This ring is the seat on which a robot arm stands. It closes the top of a round pedestal, and is fixed to a steel drum of 1044 mm outside diameter with an 8 mm wall.

The robot rests on four feet, one on each diagonal, between radii of 397 and 510 mm. Eight M24 bolts hold it, on a 940 mm circle, 7.5° either side of each diagonal. They reach 27 mm below the ring's top face. Each foot also has a 20 mm pin hole on its diagonal, on the same circle. After being lifted off, the robot must return to the same place.

The overturning moment is 26 kNm in a hard stop. Cables hang through the middle and need an opening of at least 700 mm. Anchors outside the drum limit the ring to 1140 mm. Quantity: 40 a year.

The ring is welded to the drum, and the heat pulls its seat out of true. It is therefore plasma-cut from 30 mm S235 plate, welded on, and faced to 28.

It runs from 800 to 1050 mm in diameter, so the feet rest on it but for a sliver at their inner edge, and the cables have their opening. Both rims have 1 mm chamfers, because hands and cables touch them.

The worst bolt pulls 4 × 26 / (8 × 0.94) = 13.8 kN. The M24 threads go right through, and 27 mm of engagement keeps the shear from that pull to about 15 MPa, so no nuts are needed inside the drum. The bolts pull 48 mm inside the drum's wall. Spread over 100 mm of ring, that bends it with 51 MPa.

Two opposite 20 mm holes are reamed for pins. Two are enough to fix the robot's place, so the other two feet get none.

CAD program (build123d, mm):

```python
"""Top ring."""

import math
from collections import namedtuple
from build123d import *

X, Y, Z = Vector(1, 0, 0), Vector(0, 1, 0), Vector(0, 0, 1)
NOTCH_D = 6
PITCH = {3: 0.5, 4: 0.7, 5: 0.8, 6: 1, 8: 1.25, 10: 1.5, 12: 1.75, 16: 2, 20: 2.5, 24: 3}
TOP_RING_D, TOP_RING_BORE, TOP_RING_T = 1050, 800, 28  # faced from plate of 30 after welding
RING_CHAMFER = 1  # on the cut edges that a hand or a cable meets
FOOT_CIRCLE, FOOT_BOLT_SPREAD, FOOT_PIN_D = 940, 7.5, 20


def facing(origin, normal, x=None):
    """The plane at origin that looks along normal."""
    normal = Vector(normal)
    return Plane(Vector(origin), x_dir=x if x is not None else (Y if abs(normal.X) > 0.999 else (X - normal * normal.X)), z_dir=normal)


def polar(r, degrees):
    return r * math.cos(math.radians(degrees)), r * math.sin(math.radians(degrees))


def spaced(count, first=0):
    return [first + 360 * k / count for k in range(count)]


def on_circle(at, d, angles):
    return [at.from_local_coords(polar(d / 2, a)) for a in angles]


def spin(profile, at=Plane.XY, mode=Mode.ADD, blend=None, arc=360):
    """Revolves the points (radius, height) about the plane's normal. blend: {index of a corner: its radius}."""
    face = Face(Wire.make_polygon([Vector(p) for p in profile]))
    for k, r in (blend or {}).items():
        face = face.fillet_2d(r, [face.vertices().sort_by_distance((*profile[k], 0))[0]])
    return revolve(Plane(at.origin, x_dir=at.x_dir, z_dir=-at.y_dir) * face, Axis(at.origin, at.z_dir), arc, mode=mode)


def barrel(d, start, end, at=Plane.XY, mode=Mode.ADD, bore=0, draft=0):
    """A cylinder or ring along the plane's normal, which narrows from start to end by its draft."""
    less = abs(end - start) * math.tan(math.radians(draft))
    return spin([(bore / 2, start), (d / 2, start), (d / 2 - less, end), (bore / 2, end)], at, mode)


Hole = namedtuple("Hole", "at along d depth kind tap thread pitch", defaults=("drill", 0, 0, 0))


def drilled(points, along, d, depth, kind="drill"):
    """Holes of one size. kind: drill, ream, or flat for counterbores and spot faces."""
    return [Hole(Vector(p), Vector(along), d, depth, kind) for p in points]


def tapped(points, along, size, length, pitch=None):
    pitch = pitch or PITCH[size]
    return [Hole(Vector(p), Vector(along), round(size - pitch + 0.01, 1), length + 3 * pitch, "tap", size, length, pitch) for p in points]


def drill(holes):
    mouth = lambda h: facing(h.at - h.along * 0.02, h.along)
    add([Solid.make_cylinder(h.d / 2, h.depth + 0.02, mouth(h)) for h in holes] + [Solid.make_cylinder(h.tap / 2, h.thread + 0.02, mouth(h)) for h in holes if h.tap]
        + [Solid.make_cone(NOTCH_D / 2, 0.5, NOTCH_D / 2 - 0.5, mouth(h)) for h in holes if h.kind == "notch"], mode=Mode.SUBTRACT)


FOOT_BOLTS = on_circle(Plane.XY, FOOT_CIRCLE, [a + s * FOOT_BOLT_SPREAD for a in spaced(4, 45) for s in (1, -1)])
FOOT_PINS = on_circle(Plane.XY, FOOT_CIRCLE, spaced(4, 45))
TOP_RING_HOLES = tapped(FOOT_BOLTS, -Z, 24, TOP_RING_T + 6) + drilled(FOOT_PINS[::2], -Z, FOOT_PIN_D, TOP_RING_T + 2, "ream")

with BuildPart() as ring:
    barrel(TOP_RING_D, -TOP_RING_T, 0, bore=TOP_RING_BORE)
    chamfer(ring.edges().filter_by(GeomType.CIRCLE), RING_CHAMFER)
    drill(TOP_RING_HOLES)

result = ring.part
```
